- Holds five hydraulic hoses against the side of a demolition robot's arm, yet lets them slide lengthwise as the arm folds.
- It stands on a flat steel bar, 189 x 24 mm, fixed across the arm's side. Datum: the middle of the bar's top.
- Three tool hoses pass 39 mm above the bar, at +61, +5 and -65 mm along it. Their couplings slide through: 28 mm thick on the first two, 22 mm on the third.
- Two 12 mm hoses pass 15 mm above the bar, at -19 and -33 mm.
- A snagged hose may pull with 500 N along the arm.
- No edge may cut a hose.
- Rubble falls on it. 150 a year.

Round rod has no edges to chafe a hose, so the bridge is a hoop bent from one length of 9.5 mm S355 rod and welded to the bar by its two ends.

The legs are 165 mm apart between centres, 155.5 mm clear. The outermost coupling reaches 76 mm from the middle, which leaves nearly 2 mm. The hoop's top is 62 mm up, 57 mm clear underneath, and the thickest coupling reaches 53 mm. The corners are bent to a 15 mm radius, and the couplings pass inside them.

If a hose snags at the middle, each leg takes half of the 500 N at 62 mm height: 15.5 N·m on a section modulus of 85 mm³, or 183 MPa. S235, with its 235 MPa, would bear that. But the hose at -65 mm runs only 17.5 mm from a leg, and this leg takes up to 147.5/165 of the pull, 447 N: 27.7 N·m, or 327 MPa. S235 would miss that by up to 92 MPa and stay bent, so the rod is S355, whose 355 MPa is enough. A harder pull bends the hoop, which is cheap to replace.

CAD program (CadQuery, mm):

```python
"""Hose bridge."""

import cadquery as cq

GUIDES = {"Hose loop": (295, -15, 95), "Hose bridge": (755, -55, 165)}  # x, y, span
GUIDE_ROD = 9.525  # S355: a snagged outer hose puts up to 327 MPa on the nearer foot
GUIDE_H = 62
GUIDE_R = 15
span = GUIDES["Hose bridge"][2]

path = (
    cq.Workplane("YZ")
    .moveTo(-span / 2, 0)
    .lineTo(-span / 2, GUIDE_H - GUIDE_R)
    .tangentArcPoint((-span / 2 + GUIDE_R, GUIDE_H), relative=False)
    .lineTo(span / 2 - GUIDE_R, GUIDE_H)
    .tangentArcPoint((span / 2, GUIDE_H - GUIDE_R), relative=False)
    .lineTo(span / 2, 0)
)
hoop = cq.Workplane("XY", origin=(0, -span / 2, 0)).circle(GUIDE_ROD / 2).sweep(path)

result = hoop
```
